Inside a drone's wing, a rib has to hold up one end of the servo's mounting plate and keep the skins apart. Take the elevon's hinge line as datum, measuring forward from it, with heights from the chord plane. The main spar runs 12° off the hinge line: its rear face is 317 mm ahead at the rib's outboard side and 2 mm further at the inboard side. The rear spar's front face is 32 mm ahead. Between them the skins leave about 54 mm of height in front and 34 mm at the rear, equal above and below.

The mounting plate is 90 mm wide and 6 mm thick, centred 200 mm ahead, with its underside 15 mm up. The servo peaks at 45 N·m on a 42 mm arm, so its pushrod pulls or pushes with 1070 N, 57 mm below the plate's underside. That is a twist of 61 N·m, and this rib takes about half, 31 N·m, with some 140 N fore and aft. The servo's cable crosses the rib on the chord plane 225 mm ahead, in a grommet for a 22 mm hole in a 9 mm panel. One per wing, 120 a year.

The load is light but the bond to skins and spars needs width, so I start from 9 mm 6061 plate, which also suits the grommet, and take out what does no work. The outline is laser cut, square to the plate, so the glue at the main spar thickens from 0.1 mm outboard to 2 mm inboard. A router then pockets it from one side to a 1.5 mm web, leaving 2 mm flanges along the edges for glue and stiffness.

The mounting plate drops into a notch 90.2 mm wide that is open at the top, with its floor 15 mm above the chord plane. The 31 N·m goes in as a push at one end of that seat and a pull on the glue at the other, about 500 N each. The same glue takes the 140 N in shear. The open notch lets the rib and plate be bonded together before the skin closes over them.

The cable hole's upper edge is 11 mm up, so 4 mm of metal remains under the notch. A 3 mm wide boss at full thickness rings the hole and seats the grommet.

The part in CadQuery (millimetres):

```python
"""Servo rib. x runs aft from the hinge line, so places ahead of it are negative; y runs up from the chord plane; z = 0 is the middle of the thickness."""

import math
import cadquery as cq

BOTH = (1, -1)
TRAILING_EDGE = 4020
ROOT_Y = 500
WING_WALL = 1.2
FIN_WALL = 0.8
BOND = 0.1
PLAY = 0.2
RIB_T = 9
PANEL_T = 6
WEB = 1.5
FLANGE = 2
POCKET_R = 7
BOX_X = 3376
GROMMET = (22, 18, 27, 1.5)  # hole, bore, flange and its thickness
TIP_Y = 1655
ROOT_LEAD = 3100
SWEEP = 25
ROOT_FOIL = (0.085, 0.11, 0.1)
TIP_FOIL = (0.125, 0.11, 0.1)
BLUNT = FIN_WALL + BOND
SPAR_SWEEP = 18
SPAR_T = 12
CRANK_Y = 514
TONGUE_W = 29.4
HINGE_X = 3810
HINGE_SWEEP = 6
SERVO_RIB_V = 385
REAR_SPAR_U = -29
SERVO_U = -175
SERVO = (90, 130, 30)
SERVO_SHAFT_IN = 20


def tan(degrees):
    return math.tan(math.radians(degrees))


def steps(start, end, count):
    return [start + (end - start) * k / count for k in range(count + 1)]


def aerofoil(lead, trail, shape, a):
    """x and half thickness of a symmetric section."""
    root = (a + 1) / 2
    u, chord = root ** 2, trail - lead
    return lead + chord * u, chord * root * (1 - u) * (shape[0] * (1 - u) ** 2 + 2 * shape[1] * u * (1 - u) + shape[2] * u ** 2) + BLUNT * u


def wing_point(y, a):
    root = aerofoil(ROOT_LEAD, TRAILING_EDGE, ROOT_FOIL, a)
    tip = aerofoil(ROOT_LEAD + (TIP_Y - ROOT_Y) * tan(SWEEP), TRAILING_EDGE, TIP_FOIL, a)
    x, z = (p + (q - p) * (y - ROOT_Y) / (TIP_Y - ROOT_Y) for p, q in zip(root, tip))
    return cq.Vector(x, y, z)


def normal(y, a):
    p = wing_point(y, a)
    u = wing_point(y + 1e-4, a) - p
    v = wing_point(y, a + 1e-6) - p
    return v.cross(u).normalized()


def under(y, a, depth):
    """The point of station y that lies so deep under the surface."""
    t = y
    for _ in range(6):
        p = wing_point(t, a) - normal(t, a) * depth
        t += y - p.y
    return p


HINGE = cq.Location((HINGE_X, ROOT_Y, 0), (0, 0, 1), -HINGE_SWEEP)
SPAR = cq.Location((BOX_X + TONGUE_W / 2, CRANK_Y, 0), (0, 0, 1), -SPAR_SWEEP)


def wing_height(frame, u, v, depth=WING_WALL + BOND):
    x, y, _ = (frame * cq.Location((u, v, 0))).toTuple()[0]
    low, high = -1, 1
    for _ in range(22):
        a = (low + high) / 2
        low, high = (a, high) if under(y, a, depth).x < x else (low, a)
    return under(y, a, depth).z


def box_heights(v):
    """A rib between the two spars, square to the hinge line."""
    spar_x, spar_y, _ = (HINGE.inverse * SPAR * cq.Location((SPAR_T + BOND, 0, 0))).toTuple()[0]
    front = spar_x + (v + RIB_T / 2 - spar_y) * tan(SPAR_SWEEP - HINGE_SWEEP)
    return [(u, min(wing_height(HINGE, u, v + side * RIB_T / 2) for side in BOTH)) for u in steps(front, REAR_SPAR_U - PANEL_T / 2, 8)]


def rib_outline(heights):
    """The outline of a symmetric rib from (x, half height) along its upper edge."""
    lower = [(x, -z) for x, z in reversed(heights)]
    return (
        cq.Workplane("XY")
        .moveTo(*heights[0])
        .spline(heights[1:], includeCurrent=True)
        .lineTo(*lower[0])
        .spline(lower[1:], includeCurrent=True)
        .close()
    )


def pocket_plan(heights, hole, notch):
    """All that a cutter clears inside the rim, leaving a flange along each edge and a boss round the hole."""
    reach = FLANGE + POCKET_R
    d, hole_place = hole
    width, height, notch_place = notch
    # the long edges are arcs that follow the outline within two tenths
    (x0, z0), (x1, z1), (x2, z2) = heights[0], heights[len(heights) // 2], heights[-1]
    centres = (
        cq.Workplane("XY")
        .workplane(offset=WEB - RIB_T / 2)
        .moveTo(x0, z0)
        .threePointArc((x1, z1), (x2, z2))
        .lineTo(x2, -z2)
        .threePointArc((x1, -z1), (x0, -z0))
        .close()
        .offset2D(-reach)
        .extrude(-WEB)
    )
    boss = cq.Workplane("XY").cylinder(RIB_T, d / 2 + POCKET_R + 3).translate((*hole_place, 0))
    surround = (
        cq.Workplane("XY")
        .box(width + 2 * reach, height + 2 * reach, RIB_T)
        .edges("|Z")
        .fillet(reach + 1)
        .translate((*notch_place, 0))
    )
    return centres.cut(boss).cut(surround).faces(">Z").wires().toPending().offset2D(POCKET_R, "arc")


SERVO_MIDDLE = SERVO_U + SERVO_SHAFT_IN - SERVO[0] / 2
PLATE_NOTCH = (SERVO[0] + PLAY, 30, (SERVO_MIDDLE, SERVO[2] / 2 + 15))
WING_CABLE_US = (-315, -225)
hole = (GROMMET[0], (WING_CABLE_US[1], 0))

heights = box_heights(SERVO_RIB_V)

# A flat piece about z = 0
blank = (
    rib_outline(heights)
    .extrude(RIB_T / 2)
    .mirror("XY", union=True)
    .cut(cq.Workplane("XY").cylinder(RIB_T, hole[0] / 2).translate((*hole[1], 0)))
    .cut(cq.Workplane("XY").box(PLATE_NOTCH[0], PLATE_NOTCH[1], RIB_T).translate((*PLATE_NOTCH[2], 0)))
)

# milled from one side down to a web
pockets = pocket_plan(heights, hole, PLATE_NOTCH).extrude(RIB_T, combine=False)

result = blank.cut(pockets)
```
